A drone's inverted-V tail has a short flat top, split in the middle. Design the left half of that top with its bend.

u runs forward from the trailing edge, y left from the split, z up from the middle of the section.
- The top is level to a corner at y = 96; from there the tail panel falls at 32.6 degrees. The panel's skins begin 16 mm past the corner.
- Outer section: the panel's, symmetric, chord 219, about 26 thick.
- Panel spar: a 12 mm tube at u = 165. The panel's end rib has a 17.3 mm hole round it.
- A 12 mm pin, 110 long, at u = 132 joins the two halves, half its length in each. It has an M4 thread from above at y = 9.
- Bending: 13 N m at the split, from 36 N on the panel if its lower end gives no support.
- Outdoors, sun and rain. 150 a year.

Bend, sockets and hollow section in one piece, 150 times a year, suit printing. I choose ASA for the sun, and paint it. The piece stands on its middle face, so bending pulls across the layers, their weak direction. The stress there has to stay low.

A shell of 1.1 mm gives the shape. Inside, a box spar from u = 123 to 174 carries the bending, with 2.7 mm skins and 1.6 mm webs. Its section modulus is about 2,950 mm³, so even the split's 13 N m would give only 4.4 MPa.

At the split, a solid boss round the pin, 59 mm long, passes the moment into the box. Further out the front of the box fills up to hold the spar tube, which enters 24 mm into the bend. A ramp under that filling prints without support. A 17 mm socket carries the tube 36 mm on into the panel. The bend has a 40 mm radius. The lock screw's head sits in a 9 mm counterbore.

The model, in FreeCAD:

```python
"""Left crown. It takes the screw that locks the tail's halves together."""

import math
import FreeCAD as App
import Part
from FreeCAD import Vector

WING_SKIN = 0.8
SEAM = 0.09  # each half shell ends this far from its parting: half the glue line
BOND = 0.15  # glue line round the spar tube, and the gap round the pin
UPPER = ((0, 0), (0.5, 1.25), (2, 2.7), (5, 4.45), (10, 6.3), (20, 8.4), (30, 9.1), (40, 9.15), (50, 8.7), (60, 7.75), (70, 6.2))
TIP_SPAR_D = 12
BOOM_Y = 552
BOOM_Z = 372
TAIL_CHORD, TAIL_TOP_Y, TAIL_TOP_Z = 219, 96, 664
TAIL_FOIL = ((0, 0), (0.5, 1.1), (2, 2.15), (5, 3.25), (10, 4.3), (20, 5.25), (30, 5.5), (40, 5.4), (50, 5.05), (60, 4.5), (70, 3.6))
TAIL_SLOPE = math.degrees(math.atan2(TAIL_TOP_Z - BOOM_Z, BOOM_Y - TAIL_TOP_Y))
CROWN_R = 40
CROWN_END = 16
TAIL_SPAR_U, SOCKET_D, SOCKET_L, SPAR_REACH = 165, 17, 36, 24  # the spar runs on into the crown's bend
CROWN_BOX_U, CROWN_BOX_WALL, CROWN_BOSS_H, SPAR_SEAT_Y = (123, 174), 1.6, 22, 70  # a box spar in the crown joins the spar's seat to the pin
TAIL_LOCK_U, TAIL_LOCK_Y, CROWN_PIN_D, CROWN_PIN_L = 132, 9, 12, 110
PANEL = App.Placement(Vector(0, TAIL_TOP_Y, 0), App.Rotation(Vector(1, 0, 0), -TAIL_SLOPE))  # y runs down the left tail panel


def tan(degrees):
    return math.tan(math.radians(degrees))


def foil(table, chord):
    """Points (u, height) from the nose to where the straight part begins."""
    return [(chord * (1 - x / 100), chord * z / 100) for x, z in table]


def spline(points, ways, knots):
    """A smooth cubic edge that passes the points at the knots; ways are its derivatives at the ends."""
    spans = [b - a for a, b in zip(knots, knots[1:])]
    slopes = [(b - a) * (1 / h) for a, b, h in zip(points, points[1:], spans)]
    speeds = [ways[0], *slopes[1:], ways[1]]
    for _ in range(60):  # settles the speeds for an even curvature
        for i in range(1, len(spans)):
            h, k = spans[i - 1], spans[i]
            pull = slopes[i - 1] * (3 * k) + slopes[i] * (3 * h) - speeds[i - 1] * k - speeds[i + 1] * h
            speeds[i] = pull * (0.5 / (h + k))
    poles = [points[0]]
    for i, k in enumerate(spans):
        h = spans[i - 1] if i else 0
        poles.append(points[i] + speeds[i] * ((h + k) / 3) + speeds[i + 1] * (h / 3) - slopes[i] * h)
    poles += [points[-1] - speeds[-1] * (spans[-1] / 3), points[-1]]
    curve = Part.BSplineCurve()
    curve.buildFromPolesMultsKnots(poles, [4] + [1] * (len(knots) - 2) + [4], knots, False, 3)
    return curve.toShape()


def flank(points, way, out):
    """One side of a section, moved outward by out: its curve, its nose, and both ends of its straight part."""
    rise = math.atan2(points[-1][1], points[-1][0])
    turns = [-math.pi / 2, *(math.atan2(a[1] - b[1], a[0] - b[0]) for a, b in zip(points, points[2:])), rise]
    moved = [Vector(u - out * math.sin(t), 0, way * (SEAM + h + out * math.cos(t))) for (u, h), t in zip(points, turns)]
    knots = [0.0]
    for a, b in zip(UPPER, UPPER[1:]):
        knots.append(knots[-1] + math.dist(a, b) / 100)
    ways = [Vector(0, 0, way * points[1][1] / knots[1] * 1.1), Vector(-math.cos(rise), 0, -way * math.sin(rise)) * points[0][0]]
    back, end = moved[-1], Vector(0, 0, way * (SEAM + out / math.cos(rise)))
    if out < 0:
        end = back + (end - back) * (1 - 18 / back.x)
    return spline(moved, ways, knots), moved[0], back, end


def whole_section(points, out):
    """A closed section; inside the skins it ends blunt where it gets thinner than a rib can be."""
    top, top_nose, top_back, top_end = flank(points, 1, out)
    bottom, bottom_nose, bottom_back, bottom_end = flank(points, -1, out)
    tail = Part.makePolygon([top_back, top_end, bottom_end, bottom_back])
    return Part.Wire([top, *tail.Edges, bottom, Part.makeLine(bottom_nose, top_nose)])


TAIL_POINTS = foil(TAIL_FOIL, TAIL_CHORD)


def tail_face(out):
    return Part.Face(whole_section(TAIL_POINTS, out))


def crown_cells(seat=False):
    """The hollows in the crown's section; with seat, the front of the box is filled to take the tail's spar tube."""
    rear, front = CROWN_BOX_U
    hollow = (rear + CROWN_BOX_WALL, TAIL_SPAR_U - SOCKET_D / 2 if seat else front - CROWN_BOX_WALL)
    cells = []
    for out, (start, end) in ((-0.3, (0, rear)), (-0.3, (front, TAIL_CHORD)), (-0.3 - CROWN_BOX_WALL, hollow)):
        window = Part.makeBox(end - start, 60, 60, Vector(start, -30, -30))
        cells.append(tail_face(out).common(window).Faces[0])
    return cells


def crown_section(seat=False):
    """A shell with a box spar."""
    return tail_face(WING_SKIN).cut(crown_cells(seat)).Faces[0]


def crown_half():
    """Half of the tail's flat top with its bend; the tail is split in the middle."""
    lead = CROWN_R * tan(TAIL_SLOPE / 2)
    seat, front = TAIL_SPAR_U - SOCKET_D / 2, CROWN_BOX_U[1]
    along = Vector(0, 1, 0)
    seat_section = crown_section(seat=True)

    flat = crown_section().extrude(along * SPAR_SEAT_Y)
    # a ramp under the spar's seat, so that it prints without support
    low = -CROWN_BOSS_H / 2
    corners = [Vector(seat, SPAR_SEAT_Y, low), Vector(front, SPAR_SEAT_Y + seat - front, low), Vector(front, SPAR_SEAT_Y, low)]
    ramp = Part.Face(Part.makePolygon(corners + corners[:1])).extrude(Vector(0, 0, CROWN_BOSS_H))
    seat_part = seat_section.translated(along * SPAR_SEAT_Y).extrude(along * (TAIL_TOP_Y - lead - SPAR_SEAT_Y))
    bend = seat_section.translated(along * (TAIL_TOP_Y - lead))
    bend = bend.revolve(Vector(0, TAIL_TOP_Y - lead, -CROWN_R), Vector(-1, 0, 0), TAIL_SLOPE)

    # the end on the panel, closed over its last 2 mm
    end = tail_face(WING_SKIN).translated(along * lead).extrude(along * (CROWN_END - lead))
    end = end.cut([cell.translated(along * lead).extrude(along * (CROWN_END - 2 - lead)) for cell in crown_cells(seat=True)])
    end = end.Solids[0].transformed(PANEL.toMatrix())

    # a boss for the tail's spar tube
    socket = Part.makeCylinder(SOCKET_D / 2, SOCKET_L + 1, Vector(TAIL_SPAR_U, CROWN_END - 1, 0), along)
    socket = socket.transformed(PANEL.toMatrix())
    spar = Part.makeCylinder(TIP_SPAR_D / 2 + BOND, SOCKET_L + SPAR_REACH + 1, Vector(TAIL_SPAR_U, CROWN_END - SPAR_REACH, 0), along)
    spar = spar.transformed(PANEL.toMatrix())

    boss = Part.makeBox(2 * (TAIL_LOCK_U - CROWN_BOX_U[0]), CROWN_PIN_L / 2 + 4, CROWN_BOSS_H, Vector(CROWN_BOX_U[0], 0, low))
    pin = Part.makeCylinder(CROWN_PIN_D / 2 + BOND, CROWN_PIN_L / 2 + 1, Vector(TAIL_LOCK_U, 0, 0), along)

    half = flat.fuse([ramp, seat_part, bend, end, boss, socket]).removeSplitter()
    return half.cut([pin, spar])


lock = Vector(TAIL_LOCK_U, TAIL_LOCK_Y, 11.6)
crown = crown_half()
crown = crown.cut(Part.makeCylinder(4.5, 5, lock))
crown = crown.cut(Part.makeCylinder(2.25, 11, lock, Vector(0, 0, -1)))

result = crown.removeSplitter()
Part.show(result)
```
